Two uprights of a lifting portal need joining at the top, and the same part has to carry the lift shaft's bearings. Heights below are measured down from the uprights' tops, and distances outward from the machine's middle.

The uprights are folded channels, 180 mm wide along the tracks. Their outer faces are at 1,030 mm and their inner ones at 960 mm. Each offers M8 screw positions in both side walls at 995 mm, 30 and 90 mm down. Only the middle 156 mm of the outer wall reaches the full height; all else ends 5 mm lower, clear of a fold's inside radius.

A 35 mm shaft runs from one upright to the other, its axis 75 mm down. It turns in bearings on two steel plates, 6 mm thick and 180.8 mm wide, whose outer faces are at 958 mm. Their top corners are rounded to 5 mm. The bearings sit on the inner faces, with their centres up to 40 mm in from the outer ones. Each plate brings about 2 kN downward. Fitters must reach the shaft from below and from the side.

Keep within 100 mm above the uprights. Damp hall, 30 a year.

The plates stand 37 mm from the upright screws and the bearings pull at up to 77 mm, so the ends do the work and the middle mainly holds the uprights apart. A closed tube would hide the shaft. I use a channel that is open below, folded from 3 mm stainless 304 and 2,060 mm long, so that it ends flush with the uprights' outer faces.

Inside it measures 180.8 mm. It drops over the 180 mm uprights with 0.4 mm on each side, and the bearing plates fit between its walls for welding.

At the uprights the sides reach 115 mm down, which leaves 25 mm below the centre of the lower screws. From 960 mm inward they slope up, and between 830 mm either side of the middle they are only 45 mm deep. The shaft's top is 57.5 mm down, so it lies 12.5 mm clear of the edge and in reach. The inner corners have a 20 mm radius.

Eight 9 mm holes take the screws. Four share the 2 kN at each end, 500 N apiece. At 77 mm the load also turns the end with 154 N m. The upper and lower screws, 60 mm apart, hold that with up to 1,280 N more apiece, along the beam. Together that makes 1,380 N, which presses the 3 mm sheet with 58 N/mm², far below the yield of 304 at about 200.

The model, in CadQuery:

```python
"""Crossbeam."""

import cadquery as cq

SIGNS = (-1, 1)
BEND_R = {1.5: 1.5, 2: 2, 3: 4, 4: 5, 5: 6.5, 6: 9}  # inside radius by sheet thickness
CLEAR = {4: 4.5, 5: 5.5, 6: 6.6, 8: 9, 10: 11, 12: 13.5}  # ISO 273 medium
FOLD_PLAY = 0.4  # a side, where a folded piece straddles another
POST_W = 180
POST_D = 70
POST_Y = 1030
POST_TOP = 2915
BEAM_T, BEAM_SIDE, EAR_H, EAR_Y = 3, 45, 115, 830
BEAM_SCREW_Y, BEAM_SCREW_Z = 995, (2825, 2885)


def folded_block(width, height, radius):
    """A block the length of the beam, standing on the ears' lower edge, with its long top edges rounded."""
    return (
        cq.Workplane("XY", origin=(0, 0, -EAR_H))
        .box(width, 2 * POST_Y, height, centered=(True, True, False))
        .edges("|Y and >Z")
        .fillet(radius)
    )


inside = POST_W + 2 * FOLD_PLAY + BEAM_T - BEAM_T
ear = POST_Y - POST_D

beam = folded_block(inside + 2 * BEAM_T, EAR_H + BEAM_T, BEND_R[BEAM_T] + BEAM_T).cut(
    folded_block(inside, EAR_H, BEND_R[BEAM_T])
)

notch = (
    cq.Workplane("YZ")
    .polyline([(-EAR_Y, -BEAM_SIDE), (EAR_Y, -BEAM_SIDE), (ear, -EAR_H), (-ear, -EAR_H)])
    .close()
    .extrude(POST_W, both=True)
    .edges("|X and >Z")
    .fillet(20)
)

screws = (
    cq.Workplane("YZ")
    .pushPoints([(s * BEAM_SCREW_Y, z - POST_TOP) for s in SIGNS for z in BEAM_SCREW_Z])
    .circle(CLEAR[8] / 2)
    .extrude(POST_W, both=True)
)

result = beam.cut(notch).cut(screws)
```
